Close the side of a lifting pedestal that faces the carts, while a platform's arms go on moving through it. Heights are from the floor and x from the pedestal's middle: foot and lid are 12 mm plates, 797 mm long, the lid's top at 1,180 mm, with M6 threads in the middle of their end edges, 25 mm behind the lane face; a rear cover begins 50 mm behind that face. Two arms, 12 mm thick, pass through at x = ±244 with their tops rising to 524 mm, and a 20 mm shaft at x = −100 rises to 505 mm at its top; the plate that carries this shaft's motor moves with it, 6 mm behind the lane face, and its top edge rises to 558 mm; all are in place before the panel goes on. Two cables need grommet holes of 20 mm in the end at positive x, 28 mm behind the lane face, at 40 and 130 mm. Its ends also carry light sensor brackets, each with a 34 mm foot. Sixty a year, indoors.

The arms are there first, so the panel has to come down over them. That settles its main feature: three upright slots that are open at the bottom and end at 670 mm.

Two slots are 16 mm wide, for the 12 mm arms, and one is 24 mm, for the 20 mm shaft, so each part runs with 2 mm a side. Slots that end at 539 mm, 15 mm above the arms' highest point, would clear the arms, but not a finger of whoever loads a cart, and both widths let one in: a rising arm would crush it against the closed end, and the motor's plate, which would run 19 mm past the end of the shaft's slot, would shear it there. So all three slots end at 670 mm, and their straight sides reach at least 100 mm past arms and plate. One finger needs only 25 mm, but an upright slot takes all four, one above another, and a hand needs 100 mm.

The panel is DC01 sheet of 1.5 mm, laser-cut with all its openings and folded twice: a face of 800 x 1,180 mm and two returns of 50 mm, which meet the rear cover. The returns take the screws into foot and lid, and they stiffen the long edges. The slots leave tongues at the bottom that nothing holds, which is acceptable for a cover that carries only light brackets at its ends.

The model, in build123d:

```python
"""Far lane panel. z = 0 is the floor; y = 0 is the pedestal's middle, 142 mm behind the lane face."""

from build123d import *

UP = (0, 0, 1)
FAR = (0, 1, 0)
IN = (1, 0, 0)
OUT = (-1, 0, 0)
CLEAR = {3: 3.2, 4: 4.5, 5: 5.5, 6: 6.6, 8: 9, 10: 11, 12: 13.5, 16: 18, 20: 22}
TRAY_T = 4
SOLE_T = 2
RIB = (40, 20, 2)
TRAY_DECK = SOLE_T + RIB[1] + TRAY_T
RAMP_H = 50
LIFT_LOW = RAMP_H - TRAY_DECK
LIFT_STROKE = 400
PEDESTAL_L = 800
PEDESTAL_W = 284
PEDESTAL_H = 1180
SKIN_T, SKIN_SEAM, SKIN_SCREW_YS, PLATE_T = 1.5, 50, (-117, 90), 12
TRUNK_HOLE = (-114, 40)
STOP_BUTTON = (320, 1050)
BARRIER_LEAD_Z = 130
SLIDE_X = 250
SLIDE_T = 12
MOTOR_PLATE_TOP = 134  # above the underside of the platform's tray
HAND_GAP = 100  # straight slot left above the raised plate
WHEEL_BORE = 20
WHEEL_PITCH = 200
TRANSFER_X = -WHEEL_PITCH / 2
STANDING = (Align.CENTER, Align.CENTER, Align.MIN)


def at(point, way=UP, side=None):
    """A place whose z axis points the given way."""
    return Plane(origin=Vector(point), x_dir=side or (FAR if way[0] else IN), z_dir=way).location


def boss(d, length, points=((0, 0, 0),), way=UP, mode=Mode.ADD):
    with Locations(*[at(point, way) for point in points]):
        Cylinder(d / 2, length, align=STANDING, mode=mode)


def holes(d, depth, points=((0, 0, 0),), way=UP):
    boss(d, depth, points, way, Mode.SUBTRACT)


def folded(points, t):
    """Section of a sheet that lies left of the points, with square bends of inside radius t."""
    path = [Vector(point) for point in points]
    lefts = [Vector(UP).cross(b - a).normalized() for a, b in zip(path, path[1:])]
    shifts = [lefts[0], *(a + b for a, b in zip(lefts, lefts[1:])), lefts[-1]]
    back = [point + shift * t for point, shift in zip(path, shifts)]
    with BuildSketch() as sketch:
        Polygon(*path, *back[::-1], align=None)
        for n, (a, b) in enumerate(zip(lefts, lefts[1:]), 1):
            outer, inner = (path[n], back[n]) if a.cross(b).Z > 0 else (back[n], path[n])
            fillet(sketch.vertices().sort_by_distance(inner)[0], t)
            fillet(sketch.vertices().sort_by_distance(outer)[0], 2 * t)
    return sketch.sketch


def skin_holes(y):
    holes(CLEAR[6], PEDESTAL_L, [(-PEDESTAL_L / 2, y, z) for z in (PLATE_T / 2, PEDESTAL_H - PLATE_T / 2)], IN)


side = 1

x, y = PEDESTAL_L / 2, PEDESTAL_W / 2
reach = LIFT_LOW + LIFT_STROKE + MOTOR_PLATE_TOP + HAND_GAP + (WHEEL_BORE + 4) / 2  # with the wider slot's round end
with BuildPart() as part:
    extrude(folded([(-x, SKIN_SEAM - y), (-x, -y), (x, -y), (x, SKIN_SEAM - y)], SKIN_T), PEDESTAL_H)
    skin_holes(SKIN_SCREW_YS[0])
    with BuildSketch(Plane.XZ.offset(y)):
        with Locations((TRANSFER_X, 0)):
            SlotOverall(2 * reach, WHEEL_BORE + 4, rotation=90)
        with GridLocations(2 * SLIDE_X - SLIDE_T, 0, 2, 1):
            SlotOverall(2 * reach, SLIDE_T + 4, rotation=90)
    extrude(amount=-SKIN_T, mode=Mode.SUBTRACT)
    holes(20, SKIN_T, [(side * x, *TRUNK_HOLE)], (-side, 0, 0))
    holes(20, SKIN_T, [(x, TRUNK_HOLE[0], BARRIER_LEAD_Z)], OUT)
    if side < 0:
        holes(22.3, SKIN_T, [(STOP_BUTTON[0], -y, STOP_BUTTON[1])], FAR)  # IEC 60947-5-1 D22

result = part.part
```
